Datum: the middle of the four bosses.
- Carries a machine's control units, about 6 kg, in a closed box.
- The units clip onto three 35 mm DIN rails, each 276 mm long, with M4 screws 260 mm apart. The tallest units are 100 mm on the top rail, 90 on the middle one and 128 on the lowest.
- Wires need at least 40 mm between rows.
- Four bosses with M6 threads on 250 x 456 mm hold the plate 12 mm off the wall.
- It goes in fully equipped, through a door opening 284 mm wide. Nothing behind it can be reached afterwards.
- An M6 earth point is needed near the right end of the middle rail, with bare metal contact.
- Dry; 60 a year.

Six kilograms on four screws is a light load, so 1.9 mm sheet will do. Galvanised steel needs no paint, and its bare zinc gives the earth lug its contact.

At 280 x 480 mm the plate passes the door with 2 mm at each side and still takes the 276 mm rails. The rails sit at +165, +20 and -135 mm. With the tallest units fitted, 50 and 46 mm remain between the rows for wires.

Sheet this thin would give an M4 screw fewer than three turns of thread. I press in self-clinching nuts from behind instead, in 5.4 mm holes, and one M6 nut for the earth in an 8.7 mm hole at (100, -52), in the gap under the middle row. They stay captive, so every screw can be worked from the front. The 12 mm behind the plate clears them. The outline and holes are laser-cut, and the holes finished in a jig.

CAD program (CadQuery, mm):

```python
"""Control plate."""

import cadquery as cq

T2 = 1.9
CLINCH = {4: (5.4, 7.9, 2), 6: (8.7, 11, 4)}  # hole, body and height of a self-clinching nut
CLEAR = {3: 3.4, 4: 4.5, 5: 5.5, 6: 6.6, 8: 9, 10: 11, 12: 13.5, 20: 20.5}
EARTH_AT = (100, -52)
CONTROL_PLATE = (280, 480)
CONTROL_HOLES = (250, 456)
DIN_Z = (165, 20, -135)
DIN_HOLES = 260


def din_spots():
    return [(x, z) for z in DIN_Z for x in (-DIN_HOLES / 2, DIN_HOLES / 2)]


result = (
    cq.Workplane("XY")
    .rect(*CONTROL_PLATE)
    .extrude(T2)
    .edges("|Z")
    .fillet(5)
    .cut(cq.Workplane("XY").rarray(*CONTROL_HOLES, 2, 2).circle(CLEAR[6] / 2).extrude(T2))
    .cut(cq.Workplane("XY").pushPoints(din_spots()).circle(CLINCH[4][0] / 2).extrude(T2))
    .cut(cq.Workplane("XY").pushPoints([EARTH_AT]).circle(CLINCH[6][0] / 2).extrude(T2))
)
```
